The slowest intermediate shaft in a small greased gear drive runs at up to 310 rpm and loads each of its two plain bearings with up to 165 N at peak. Design that bearing. It goes into a 5 H7 hole in an aluminium wall, which is 1.7 thick on one side of the gears. The shaft's hardened journal is 3.96 across. It begins at a shoulder 0.4 from the wall's face and runs 1.5 into the hole, with its last 0.2 bevelled. The same bearing must take the shaft's light end thrust and leave it 0.1 of play at each end. The plant uses 660 a year.

With so little depth, pressure decides the material. Journal and bush overlap on 1.6 mm of full diameter, so 165 N gives 165 / (4 x 1.6) = 26 MPa. Solid phosphor bronze bears about 40 MPa, and grease suits the slow speed.

The bush is turned from bar, drilled, reamed to 4 H7 and parted off. Its shank is 5.02, which is 0.02 tight in the hole, and it has a 0.2 bevel to start it.

A flange 6 across and 0.3 thick does two jobs. It stops the bush at the wall's face when it is pressed in, and it takes the end thrust, so no separate washer is needed. With the shaft's shoulder 0.4 from the wall, 0.1 of play is left at each end. The shank reaches 1.6 into the hole and so stays inside the 1.7 wall.

The part in CadQuery (millimetres):

```python
"""Large bush."""

import cadquery as cq

PRESS = 0.02
ARBOR_BEVEL = 0.2
BUSHES = {"Large bush": (4, 5, 6), "Bush": (2, 3, 4)}  # bore, seat (H7), flange
BUSH_L = 1.9
FLANGE_T = 0.3


def turned(*profile):
    """The half section of a turned piece, from (diameter, z) points."""
    return cq.Workplane("XZ").polyline([(d / 2, z) for d, z in profile]).close()


def bush_profile(name):
    """The flange's free face lies on z = 0, and the shank points down."""
    hole, seat, flange = BUSHES[name]
    shank = seat + PRESS
    return [(hole, 0), (flange, 0), (flange, -FLANGE_T), (shank, -FLANGE_T), (shank, ARBOR_BEVEL - BUSH_L), (shank - ARBOR_BEVEL, -BUSH_L), (hole, -BUSH_L)]


name = "Large bush"

sleeve = turned(*bush_profile(name)).revolve(360, (0, 0, 0), (0, 1, 0))

result = sleeve
```
